- Job: fix a 10 kg tray-forming tool to the ram of its machine and set its position there.
- Datum: ram axis, on top of the tool's base plate.
- Ram: upright steel bar, 50 h7 wide in x and 20 thick in y, standing on the base. Two M10 screws come through it from the front, at x ±13 and 18 mm up.
- Base plate: M8 screws come up at x ±36, y 3 and 33, reaching 13 mm above it. Two 5 mm dowels stand at x ±36, y 18.
- Neighbouring feet slide in to x = ±50.5 at the sides and y = 58 at the back.
- Load: 1 kN upwards on the base, up to 71.5 mm off axis; 2,400 strokes an hour.
- Sideways play on the ram: under 0.1 mm.
- 100 needed yearly.

Play on the ram moves every corner of the tool, so the fit to the bar comes first. A notch 50.05 mm wide, held to ±0.015, leaves 0.035 to 0.09 mm on an h7 bar. It is 20 mm deep, so the bar lies flush, and its mouth has 0.5 mm lead-ins.

The block is 87 x 52 x 39 mm, milled from 6061-T6 bar and hard anodised. Notch and ram threads are cut together, so they stay square to each other.

Behind the notch are 32 mm of metal. The M10 threads are 20 mm deep and their drill points end about 26 mm in. A jam makes 71.5 N·m; over the 18 mm from base to screws that is 4.0 kN, shared by two.

The M8 threads from below are 16 mm deep for 13 mm of screw. Dowel holes of 5.1 mm slip over pins held in the base.

The model, in build123d:

```python
"""Centre block."""

import math
from build123d import *

INSERT_D = 9.6
PITCH = {4: 0.7, 5: 0.8, 6: 1, 8: 1.25, INSERT_D: 1.25, 10: 1.5}
TAP_DRILL = {4: 3.3, 5: 4.2, 6: 5, 8: 6.8, INSERT_D: 8.4, 10: 8.5}
DRILL_RUN, DRILL_ANGLE = 3, 140  # pitches drilled past a blind thread
CLOSE_PLAY = 0.05
LEAD_IN = 0.5
BLOCK_W, BLOCK_D, BLOCK_H = 87, 52, 39
RAM_W, NOTCH_D = 50, 20
RAM_PITCH, RAM_Z, RAM_THREAD = 26, 18, 20  # two M10 threads
BLOCK_SCREW_X, BLOCK_SCREW_Y, BLOCK_THREAD = 36, (3, 33), 16
BLOCK_DOWEL_Y = 18
DOWEL_DEPTH = 6.3
DOWEL_SLIP = 5.1  # a pin sits in 5 H7, and the second piece slips over it
DOWEL_DRILL, DOWEL_RUN = 4.8, 1
NOTCH_W = RAM_W + CLOSE_PLAY
BLOCK_FRONT = -NOTCH_D / 2
SIGNS = (1, -1)
BLOCK_SCREWS = [(s * BLOCK_SCREW_X, y) for s in SIGNS for y in BLOCK_SCREW_Y]
BLOCK_DOWELS = [(s * BLOCK_SCREW_X, BLOCK_DOWEL_Y) for s in SIGNS]
RAM_SCREWS = [(s * RAM_PITCH / 2, RAM_Z) for s in SIGNS]
MIN = Align.MIN
MID = Align.CENTER


def face_at(origin, normal):
    """The plane of a hole's mouth; normal points out of the metal."""
    return Plane(origin, z_dir=normal)


def blind_hole(d, depth, core=None, extra=0.0, mouth=0.0):
    """What a blind hole takes away below z = 0: thread or reamed seat, the drill's run beyond it, and its point."""
    core = core or d
    point = core / 2 / math.tan(math.radians(DRILL_ANGLE / 2))
    steps = [(d / 2 + mouth, 0), (d / 2, -mouth)] if mouth else [(d / 2, 0)]
    steps += [(d / 2, -depth), (core / 2, -depth), (core / 2, -depth - extra), (0, -depth - extra - point), (0, 0)]
    with BuildPart(mode=Mode.PRIVATE) as hole:
        with BuildSketch(Plane.XZ) as section:
            Polygon(*steps, align=None)
        revolve(section.sketch, Axis.Z)
    return hole.part


def tapped(d, depth):
    return blind_hole(d, depth, TAP_DRILL[d], DRILL_RUN * PITCH[d])


def dowel_hole(d):
    return blind_hole(d, DOWEL_DEPTH, DOWEL_DRILL, DOWEL_RUN, LEAD_IN)


thread, seat, ram_thread = tapped(8, BLOCK_THREAD), dowel_hole(DOWEL_SLIP), tapped(10, RAM_THREAD)
with BuildPart() as block:
    with BuildSketch():
        with Locations((0, BLOCK_FRONT)):
            Rectangle(BLOCK_W, BLOCK_D, align=(MID, MIN))
            Rectangle(NOTCH_W, NOTCH_D, align=(MID, MIN), mode=Mode.SUBTRACT)
    extrude(amount=BLOCK_H)
    chamfer(block.edges().filter_by(Axis.Z).group_by(Axis.Y)[0].sort_by(Axis.X)[1:3], LEAD_IN)
    with Locations(*[face_at((x, y, 0), (0, 0, -1)) for x, y in BLOCK_SCREWS]):
        add(thread, mode=Mode.SUBTRACT)
    with Locations(*[face_at((x, y, 0), (0, 0, -1)) for x, y in BLOCK_DOWELS]):
        add(seat, mode=Mode.SUBTRACT)
    with Locations(*[face_at((x, BLOCK_FRONT + NOTCH_D, z), (0, -1, 0)) for x, z in RAM_SCREWS]):
        add(ram_thread, mode=Mode.SUBTRACT)

result = block.part
```
